Tools are bolted to this last turning piece of a robot's wrist, whose outer face must follow ISO 9409-1-50-4-M6 and let a 6 mm hose with a 14 mm swivel through. Measured inward from that face, a lip seal for a 63 mm shaft lies from 9 to 18 mm, a crossed roller bearing of 45 × 70 × 10 mm from 24 to 34 mm, and the web of a drive gear at 40 mm, fixed by eight M4 screws and a 4 mm dowel on a 36 mm circle; a collar on the gear pushes the bearing's inner ring outward and has to nip it. A notch 3 mm wide in the face's edge, 90° from the tool's dowel hole, shows the joint's zero when it lines up with a notch in the fixed housing round the seal. Up to 120 N·m of tilting and 56 N·m of twist pass through, in oil mist, on 1,500 robots a year.

Threads that are used at every tool change, a rubbing seal and a bearing seat all point to steel. C45 is turned, drilled from both ends, ground at its seats and blackened.

The standard fixes the face: four M6 threads and a 6 mm dowel hole on a 50 mm circle, and a 31.5 mm pilot bore, made 6 mm deep. Behind it a 27 mm way passes hose and swivel and still leaves 9 mm of wall inside the 45 mm bearing seat, enough for the M4 threads.

The 63 mm seal track begins with a cone, so the lip isn't cut at assembly. A 55 mm shoulder stops the bearing.

The rear end stands 0.25 mm short of the gear's web, so the screws pull on the bearing first and nip it. The twist therefore passes by friction at the bearing ring's faces, about 25 mm from the axis: eight M4 at about 4 kN and friction of 0.15 hold 32,000 × 0.15 × 0.025 = 120 N·m against 56 N·m.

The part in FreeCAD (millimetres):

```python
"""Tool flange, turned about z. Its outer face is at z = 100 and looks toward +z, so a depth from that face is 100 - z."""

import math
import FreeCAD as App
import Part
from FreeCAD import Vector


def polar(radius, angle):
    return radius * math.cos(math.radians(angle)), radius * math.sin(math.radians(angle))


def circle(d, count, first=0):
    """Places evenly spaced on a bolt circle."""
    return [polar(d / 2, first + 360 * k / count) for k in range(count)]


WRIST_LENGTH = 100
PITCH = {4: 0.7, 6: 1}
NIP = 0.25
J6_BEARING = (45, 70, 10)
J6_FRONT_SEAL = (63, 80, 9)


def witness(level, start, end):
    """A mastering notch, 3 wide and 1 deep, along x between two places on a face."""
    floor = level - 1
    a, b = Vector(start, -1.5, floor), Vector(end, -1.5, floor)
    c, d = Vector(end, 1.5, floor), Vector(start, 1.5, floor)
    edges = [
        Part.LineSegment(a, b).toShape(),
        Part.Arc(b, Vector(end + 1.5, 0, floor), c).toShape(),
        Part.LineSegment(c, d).toShape(),
        Part.Arc(d, Vector(start - 1.5, 0, floor), a).toShape(),
    ]
    return Part.Face(Part.Wire(edges)).extrude(Vector(0, 0, 1))


J6_BEARING_AT = 66
J6_BEARING_END = J6_BEARING_AT + J6_BEARING[2]
J6_NOTCHES = [witness(WRIST_LENGTH, 30, 34)]
J6_GEAR_WEB = (52, 60)
J6_GEAR_HOLES = [circle(36, 9)[1:], circle(36, 1)]
FLANGE_BACK = J6_GEAR_WEB[1] + NIP
# (diameter, z) or (diameter, z, chamfer)
TOOL_FLANGE = [(27, FLANGE_BACK, 0.5), (J6_BEARING[0], FLANGE_BACK, 0.5), (J6_BEARING[0], J6_BEARING_END), (55, J6_BEARING_END), (55, 77), (58, 77), (J6_FRONT_SEAL[0], 82.5),
               (J6_FRONT_SEAL[0], WRIST_LENGTH, 0.5), (31.5, WRIST_LENGTH, 0.5), (31.5, 94), (27, 94)]
# side, level, places, diameter, depth, kind
TOOL_TAPS = ("+Z", WRIST_LENGTH, circle(50, 4, 45), 6, 10, "tapped")
TOOL_DOWEL = ("+Z", WRIST_LENGTH, circle(50, 1, 90), 6, 5, "reamed")
FLANGE_HOLES = [("-Z", FLANGE_BACK, J6_GEAR_HOLES[0], 4, 9, "tapped"), ("-Z", FLANGE_BACK, J6_GEAR_HOLES[1], 4, 6, "reamed")]
WAY = {"+Z": Vector(0, 0, 1), "-Z": Vector(0, 0, -1)}


def chamfered(profile):
    """The points of a turned profile, given as (diameter, z) or (diameter, z, chamfer)."""
    tips, found = [Vector(p[0] / 2, 0, p[1]) for p in profile], []
    for k, (tip, given) in enumerate(zip(tips, profile)):
        if len(given) > 2:
            for other in (tips[k - 1], tips[(k + 1) % len(tips)]):
                found.append(tip + (other - tip).normalize() * given[2])
        else:
            found.append(tip)
    return found


def turned(profile):
    points = chamfered(profile)
    face = Part.Face(Part.makePolygon(points + points[:1]))
    return face.revolve(Vector(0, 0, 0), Vector(0, 0, 1), 360)


def drill_size(d, depth, kind):
    """Diameter and full depth of the drilled hole under a thread or a reamer."""
    if kind == "tapped":
        return round(d - PITCH[d] + 0.01, 1), depth + 2 * PITCH[d]
    return d - 0.2, depth + 1


def removed(side, level, places, d, depth, kind):
    """The solids that a group of holes takes away."""
    drill, deep = drill_size(d, depth, kind)
    tip = drill / 2 * math.tan(math.radians(20))
    into = WAY[side] * -1
    solids = []
    for x, y in places:
        mouth = Vector(x, y, level)
        bore = Part.makeCylinder(d / 2, depth, mouth, into)
        core = Part.makeCylinder(drill / 2, deep - depth, mouth + into * depth, into)
        point = Part.makeCone(drill / 2, 0, tip, mouth + into * deep, into)
        solids.append(bore.multiFuse([core, point]))
    return solids


tools = list(J6_NOTCHES)
for holes in (TOOL_TAPS, TOOL_DOWEL, *FLANGE_HOLES):
    tools += removed(*holes)

result = turned(TOOL_FLANGE).cut(tools).removeSplitter()
Part.show(result)
```
